Our mobile robot's vehicle ends in four columns; its cabinet, with the arm on top, stands above them. Design what joins the two. One per machine, 50 a year.

From the machine's axis, the columns are at x and y ±190. They are 40 mm thick, end at 281 mm above ground, and have M10 threads. The cabinet stands on four corner blocks, each covering 170 to 315 mm in x and y, with its outer corner rounded to 60 mm. Through them come eight M8 bolts, at (±240, ±200) and (±200, ±240), which reach 11 mm below the blocks. The blocks must sit no higher than 300 mm. A 40 mm cable sleeve passes down at (−250, 120).

Cabinet and arm weigh about 112 kg, and the arm's hardest stop tilts them with 405 N m. Any flexing here is felt at the tool. Scanners look out just below the columns' tops, so keep that space clear. Stay inside 700 mm square.

Stiffness in little height is the task, and it settles the material. I use a 15 mm S235 plate, which puts the blocks at 296 mm. Aluminium of equal stiffness would be 15 × ∛3 = 22 mm thick and pass the 300 mm limit. Fifteen millimetres also takes the M8 threads directly, with 11 mm of engagement, so there are no nuts in the scanners' view.

The plate is laser-cut, then drilled, tapped and countersunk. It is 670 mm square with 75 mm corners, so every block stands wholly on it. The M10 column screws are countersunk, because the blocks lie over them.

The arm can tilt the cabinet any way, and over a corner is worst: there one column takes the pull and the opposite one the push, 0.38 × √2 = 0.537 m apart. Each sees 405 / 0.537 = 754 N from the tilt, little for an M10. The bolts stand only 51 mm from the columns, which keeps the bending short. Nothing bears on the middle, so a window of 340 × 320 mm takes out nearly 13 kg. Its edge keeps 28 mm from the columns. The cable sleeve has a 42 mm hole.

The model, in CadQuery:

```python
"""Top plate."""

import cadquery as cq

CLEARANCE = {2: 2.4, 2.5: 2.9, 3: 3.4, 4: 4.5, 5: 5.5, 6: 6.6, 8: 9, 10: 11, 12: 13.5}
SLEEVE_D = 40
RISER = (-250, 120)
BLOCK = dict(bolts=[(240, 200), (200, 240)])
TOP = dict(half=335, corner=75, z=281, t=15, window=(340, 320))
COLUMN = 190

tray_bolts = [(i * x, j * y) for x, y in BLOCK["bolts"] for i in (-1, 1) for j in (-1, 1)]

window = (
    cq.Workplane("XY", origin=(0, 0, TOP["z"]))
    .rect(*TOP["window"])
    .extrude(TOP["t"])
    .edges("|Z")
    .fillet(30)
)

plate = (
    cq.Workplane("XY", origin=(0, 0, TOP["z"]))
    .rect(2 * TOP["half"], 2 * TOP["half"])
    .extrude(TOP["t"])
    .edges("|Z")
    .fillet(TOP["corner"])
    .cut(window)
    .faces(">Z")
    .workplane(origin=(0, 0, 0))
    .tag("top")
    .rarray(2 * COLUMN, 2 * COLUMN, 2, 2)
    .cskHole(CLEARANCE[10], 2.24 * 10, 90)
    .workplaneFromTagged("top")
    .pushPoints(tray_bolts)
    .hole(8)
    .workplaneFromTagged("top")
    .pushPoints([RISER])
    .hole(SLEEVE_D + 2)
)

result = plate
```
